- One of a walking toy's legs: it carries a long middle foot round a circle of 3 mm radius at 170 rpm, always level.
- Datum (mm): y, z from the driven crank's eccentric; x from the toy's centre plane.
- Three acetal eccentrics, 10 across, x 19 to 21.4, at (0, 0), (−23, −9.5) and (24.5, −13.5). Beyond x 21.4 the cranks' webs sweep 8.2 round each centre.
- Bearings end at x 18.9. Beside the foot there is room to x 26.5.
- Rubber tread: 3 wide about x 22.2, 6.2 high, 23.6 long, middle at y 4, sole at z −32.0. Two grooved 1.5 pins at y −2.3 and 10.3, z −27.7.
- A second bar on the same cranks, with 0.3 play, is to turn the two idle ones; this bar must not wedge.
- Foot load: 1 N walking, 55 N when leaned on. Indoors, 30 to 80% humidity.
- Yearly need: 100,000.

PA6 slides well on acetal and is tough when a child pulls at a foot. It is injection moulded with the fork in one piece.

Nylon grows by 0.5 to 0.8% in room air. The eyes are therefore moulded 0.4% closer to the driven one than the cranks stand. They are 10.7 mm wide on 10 mm eccentrics. That 0.7 mm of play lets the second bar take up its 0.3 mm first, so this one doesn't wedge.

The bar is a solid plate, 2 mm thick, from x 19.2 to 21.2. That leaves 0.2 mm to the cranks' webs. Two stiffening ribs on the shin end well below the driven crank's web.

The foot stands 2 mm beside the plate's middle. At 55 N this bends the ankle by 110 N·mm over a width of 16.6 mm; with the direct load that is about 12 MPa.

The fork is 6 mm wide, with a slot that narrows from 3.11 mm at its mouth to 3.03 mm at its roof. Its 1.45 mm holes grip the pins.

The model, in CadQuery:

```python
"""Right inner leg bar. The driven eccentric, from which the brief measures y and z, lies here at y -4, z 31."""

import math
import cadquery as cq

SIDES = (1, -1)  # the two ways along an axis
FINE_DRAFT = 0.6  # degrees, on the fork and its slot
AXIS_Z, DRIVE_Y = 31, -4
THROW, CRANK_ANGLE = 3, 110  # the pin of the second, outer bar, from the bottom toward the front
IDLERS = [(-27, 21.5), (20.5, 17.5)]  # y, z
CRANK_AXES = [(DRIVE_Y, AXIS_Z), *IDLERS]
ECCENTRIC_D = 10
ECCENTRIC_PLAY = 0.7  # the outer bar takes up its play first and turns the idlers, so that the eccentrics don't wedge
NYLON_GROWTH = 0.004  # a bar's eyes are moulded closer by this share, as it swells in room air
EYE_AXES = [(y - NYLON_GROWTH * (y - DRIVE_Y), z - NYLON_GROWTH * (z - AXIS_Z)) for y, z in CRANK_AXES]
FORK_X, TREAD_W = (19.2, 25.2), 3
BAR_T = 2
BAR_W = 4
SHIN_RIB = (1.2, 1.1)
INNER_EYE_D = 13.9
SOLE_Z = THROW * math.cos(math.radians(CRANK_ANGLE))  # of a bar whose eyes lie on the cranks' axes
MIDDLE_FOOT = 6.3
TREAD_R = 5.5
TREAD_H = 6.2
FORK_HALF, FORK_Z, FORK_R, FORK_EDGE = 4.2, (2.2, 7.6), 1.5, 0.7
FOOT_PIN_HOLE = 1.45
FOOT_PIN_Z = 4.3


def plane_at(x):
    """A workplane across the bar, with y and z as its axes."""
    return cq.Workplane("YZ", origin=(x, 0, 0))


def rib(a, b, width, height, x):
    length = math.dist(a, b) + width
    angle = math.degrees(math.atan2(b[1] - a[1], b[0] - a[0]))
    return (
        plane_at(x)
        .center((a[0] + b[0]) / 2, (a[1] + b[1]) / 2)
        .slot2D(length, width, angle)
        .extrude(height)
    )


def cheeks(half):
    """Two cheeks round a tread that is 2 x half longer than a round one; it narrows from the bar's plate."""
    middle_x, width = sum(FORK_X) / 2, FORK_X[1] - FORK_X[0]
    outline = (
        cq.Sketch()
        .rect(2 * (half + FORK_HALF), FORK_Z[1] - FORK_Z[0])
        .vertices()
        .fillet(FORK_R)
    )
    rounded = (
        cq.Workplane("XY")
        .box(width, 2 * (half + FORK_HALF + 1), 2 * FORK_Z[1])
        .edges("|Y")
        .fillet(FORK_EDGE)
        .translate((middle_x, 0, SOLE_Z + FORK_Z[0] + FORK_Z[1]))
    )
    return (
        cq.Workplane("YZ", origin=(FORK_X[0], 0, SOLE_Z + sum(FORK_Z) / 2))
        .placeSketch(outline)
        .extrude(width, taper=FINE_DRAFT)
        .intersect(rounded)
    )


def tread_slot(half):
    return (
        cq.Workplane("XY", origin=(sum(FORK_X) / 2, 0, SOLE_Z))
        .rect(TREAD_W + 0.16, 2 * (half + TREAD_R + 0.5))
        .extrude(TREAD_H, taper=FINE_DRAFT)
    )


def make_right_inner_bar():
    drive, plate = CRANK_AXES[0], (FORK_X[0], FORK_X[0] + BAR_T)
    ankles = [(side * MIDDLE_FOOT, SOLE_Z + FORK_Z[1] - 1) for side in SIDES]
    corners = [drive, IDLERS[0], *ankles[::-1], IDLERS[1]]
    bar = plane_at(plate[0]).polyline(corners).close().offset2D(BAR_W / 2, "arc").extrude(BAR_T)
    for axis in EYE_AXES:
        bar = bar.union(plane_at(plate[0]).pushPoints([axis]).circle(INNER_EYE_D / 2).extrude(BAR_T))

    # the ribs end below the crank's web
    for ankle in ankles:
        end = [a + 0.45 * (b - a) for a, b in zip(ankle, drive)]
        bar = bar.union(rib(ankle, end, *SHIN_RIB, plate[1]))

    bar = bar.union(cheeks(MIDDLE_FOOT)).cut(tread_slot(MIDDLE_FOOT))
    foot_pins = (
        plane_at(FORK_X[0])
        .pushPoints([(side * MIDDLE_FOOT, SOLE_Z + FOOT_PIN_Z) for side in SIDES])
        .circle(FOOT_PIN_HOLE / 2)
        .extrude(FORK_X[1] - FORK_X[0])
    )
    bar = bar.cut(foot_pins)

    # Bores for the three cranks, with a lead-in at each end
    bore_r = (ECCENTRIC_D + ECCENTRIC_PLAY) / 2
    bar = bar.cut(plane_at(plate[0]).pushPoints(EYE_AXES).circle(bore_r).extrude(BAR_T))
    return (
        bar.edges("%CIRCLE")
        .filter(lambda e: abs(e.radius() - bore_r) < 0.01)
        .chamfer(0.25)
    )


result = make_right_inner_bar()
```
